A tractor's 307 V battery box needs a removable top that keeps out dust and spray. The box's rim is 1,017 × 488 mm outside and 961 × 432 mm inside, with 16 M6 threads round it and a rubber gasket on top. From the box's centre, a 3.8 kg disconnect unit stands 234 mm to the rear and 150 mm to the right. It has a 90 × 70 mm neck that must reach inside, and M6 threads in its base on 190 × 100 mm. An M22 vent sits 287 mm forward and 140 mm to the left; it opens at 4 kPa if a cell gives off gas. Cable lugs inside end 8 mm below. The yearly need is 100.

Gas pressure decides the thickness. At 4 kPa a strip across the gasket's 438 mm opening is bent to 62 MPa in 3.04 mm steel and bulges about 4 mm. In 1.9 mm sheet it would bulge about 16 mm.

A flat S235 sheet is enough, laser-cut and powder-coated, with no folds to disturb the sealing face. It shares the rim's outline. Its 16 holes of 6.6 mm lie at most 198 mm apart, and at 4 kPa the gas pulls on each screw with about 105 N on average, and 175 N near the middle of a long side, which is little for M6. Screws so far apart can't press solid rubber evenly: the sheet would lift off it between them and let spray in. So the gasket's designer is asked for closed-cell EPDM sponge, 3 mm thick, which about 0.04 MPa squeezes to 2.5 mm; the sheet then bows only about 0.2 mm between screws. With it come 16 steel rings, 10 mm across, 6.6 mm inside and 2.5 mm high, one round each screw in a 10 mm hole of the gasket: without them a tightened screw would crush the sponge. Gasket and rings are to be glued to the rim, so that no ring can drop onto the live poles when the lid is tilted. The lid is drawn 2.5 mm above the rim to suit.

The neck passes a 92 × 72 mm opening with 1 mm all round. Four 6.6 mm holes let the disconnect unit be screwed on from below, so it comes off together with the lid. Two leads tie it to the pack's ends, which stay live at 307 V, and a sense lead ties it to the modules. With the service plug pulled and the outer leads off, the lid is tilted up on its right edge and propped at about 30°. That leaves some 100 mm above the poles, where the two leads are unscrewed with insulated tools and gloves; the sense lead is unplugged, and only then is the lid lifted away. The shorter lead, about 170 mm long as drawn, must be 20 mm longer for this. The vent has a 22.5 mm hole.

Powder coat and gasket alone would insulate the lid, and the disconnect unit's metal case, from the battery box and so from earth. The coating is therefore masked on a 14 mm circle round the rear left rim hole on top and round the unit's rear left hole below. A toothed washer goes under each of these two screw heads, and grease keeps rust off the bare steel. The box's designer is asked to keep that rim thread free of paint; the unit's thread is cleared with a tap if there is paint in it. Once assembled, no more than 0.1 ohm may lie between the unit's case and the box. With that rim screw out the lid is no longer earthed, so the gloves go on before it is loosened.

The model, in CadQuery:

```python
"""Battery lid, drawn in its place on the tractor: x runs forward from the rear axle, y to the left, z up from the ground. The box's centre is at x = 2013.5, y = 0."""

import cadquery as cq


def grid(us, vs):
    return [(u, v) for u in us for v in vs]


PANEL = 3.04
DECK_T = 6.35
CLEAR = {3: 3.4, 4: 4.5, 5: 5.5, 6: 6.6, 8: 9, 10: 11, 12: 13.5, 16: 17.5, 20: 22}  # ISO 273 medium
SWITCH_HOLE = 22.5
BATTERY_REAR, BATTERY_FRONT, BATTERY_HALF, BATTERY_TOP, BATTERY_WALL, BATTERY_RIM = 1530, 2497, 216, 1091, PANEL, 25
BATTERY_X, BATTERY_L, BATTERY_W = (BATTERY_REAR + BATTERY_FRONT) / 2, BATTERY_FRONT - BATTERY_REAR, 2 * (BATTERY_HALF + BATTERY_WALL)
RUBBER_SQUEEZED = 2.5  # the sponge gasket, held to this height by its steel rings
LID_Z = BATTERY_TOP + DECK_T + RUBBER_SQUEEZED
LID_SCREWS = [(BATTERY_X + (BATTERY_L + BATTERY_RIM) * (i / 5 - 0.5), (BATTERY_W + BATTERY_RIM) * (j / 3 - 0.5)) for i, j in grid(range(6), range(4)) if i in (0, 5) or j in (0, 3)]
DISCONNECT_AT = (1780, -150)
DISCONNECT_SCREWS = grid((-95, 95), (-50, 50))
DISCONNECT_NECK = (90, 70, 27)
VENT_AT = (2300, 140)


def level(z):
    """Workplane (x, y) that looks up."""
    return cq.Workplane("XY", origin=(0, 0, z))


def block(z, centre, width, height, depth, radius=6):
    """A plate or block with rounded corners."""
    return level(z).center(*centre).rect(width, height).extrude(depth).edges("|Z").fillet(radius)


def holes(z, points, diameter, depth):
    """Pins that cut the holes, from z upwards."""
    return level(z).pushPoints(points).circle(diameter / 2).extrude(depth)


def battery_top(z, thickness, hole, centre, width, height):
    """Rim, gasket and lid share their outline and their screws; each has one opening."""
    return (
        block(z, (BATTERY_X, 0), BATTERY_L + 2 * BATTERY_RIM, BATTERY_W + 2 * BATTERY_RIM, thickness, 12)
        .cut(block(z, centre, width, height, thickness, 4))
        .cut(holes(z, LID_SCREWS, hole, thickness))
    )


# Powder-coated, save a bare 14 mm circle round the rear left rim hole on top and round the unit's rear left hole below, which earth lid and unit
disconnect_screws = [(DISCONNECT_AT[0] + x, DISCONNECT_AT[1] + y) for x, y in DISCONNECT_SCREWS]
lid = (
    battery_top(LID_Z, BATTERY_WALL, CLEAR[6], DISCONNECT_AT, DISCONNECT_NECK[0] + 2, DISCONNECT_NECK[1] + 2)
    .cut(holes(LID_Z, disconnect_screws, CLEAR[6], BATTERY_WALL))
    .cut(holes(LID_Z, [VENT_AT], SWITCH_HOLE, BATTERY_WALL))
)

result = lid
```
